Five plastic impellers in a coolant pump are driven by this shaft at 3450 rpm. Datum: the nose of the coupling that drives it.
- Coupling: 10 mm bore, 39 deep, with a 3 mm cross hole 14 behind the nose.
- Impeller hubs: hexagon bores, 11.25 mm across flats at the narrowest. They occupy 2 to 120.5, and each must slide 1.2 mm under load.
- Tip bearing: polymer bush of 10.04 mm bore from 145.5 to 160.5, lubricated by coolant. Its flange faces the impellers, and the shaft should keep it from creeping out.
- Torque: 2.1 N m running, 6 N m at start.
- Yearly need: 5,000.

The hubs want a hexagon, and hexagon bar comes drawn to size, so most of this shaft needs no cutting. I use 303, 11.11 mm across flats. That leaves 0.07 mm a side in the hubs, enough for them to slide.

Only the ends are turned. One is a 9.97 mm spigot, 22 long, with a 3 mm cross hole for the pin. At the hole 6 N m gives about 40 MPa in shear, the highest in the shaft. The hexagon's corners seat against the coupling's nose and set the shaft's position.

The other end is a 9.8 mm journal, 20 long, with 0.24 mm of play in the bush. It runs 2 mm past the bush, so the whole length bears. The hexagon stops at 142.5, 3 mm short of the bush's flange: clear in running, but close enough to hold the bush captive.

The part in FreeCAD (millimetres):

```python
"""Shaft."""

import math

import FreeCAD as App
import Part
from FreeCAD import Vector

SHOULDER = 81
NOSE_L = 24
TUBE_L = 174
WEB_TOP = 10
PLATE_T = 1.5
SHAFT_AF, JOURNAL_D, SPIGOT_D, SHAFT_SPIGOT_L, JOURNAL_L = 11.11, 10, 10, 22, 20
SPIGOT_PLAY, JOURNAL_PLAY, HUB_GAP = 0.03, 0.2, 2
PIN_D = 3
PIN_AT = 14
NOSE_END = SHOULDER + NOSE_L
STACK_AT = NOSE_END + PLATE_T
TUBE_END = SHOULDER + TUBE_L
SHAFT_AT = STACK_AT - HUB_GAP
SHAFT_TIP = TUBE_END + WEB_TOP + 2 - SHAFT_AT
HEX_L = SHAFT_TIP - JOURNAL_L


def chamfered_pin(radius, z, length, tip):
    """A cylinder along z from height z, chamfered at its end at height tip."""
    pin = Part.makeCylinder(radius, length, Vector(0, 0, z))
    rim = [e for e in pin.Edges if abs(e.CenterOfMass.z - tip) < 1e-4]
    return pin.makeChamfer(0.6, rim)


spigot, journal, end = (SPIGOT_D - SPIGOT_PLAY) / 2, (JOURNAL_D - JOURNAL_PLAY) / 2, -SHAFT_SPIGOT_L

corner = SHAFT_AF / 2 / math.cos(math.radians(30))
points = [Vector(corner * math.cos(math.radians(60 * i)), corner * math.sin(math.radians(60 * i)), 0) for i in range(6)]
shaft = Part.Face(Part.makePolygon(points + points[:1])).extrude(Vector(0, 0, HEX_L))

shaft = shaft.multiFuse([
    chamfered_pin(spigot, end, SHAFT_SPIGOT_L, end),
    chamfered_pin(journal, HEX_L, JOURNAL_L, SHAFT_TIP),
]).removeSplitter()

shaft = shaft.cut(Part.makeCylinder(PIN_D / 2, 2 * SPIGOT_D, Vector(-SPIGOT_D, 0, -PIN_AT), Vector(1, 0, 0)))

result = shaft
Part.show(result)
```
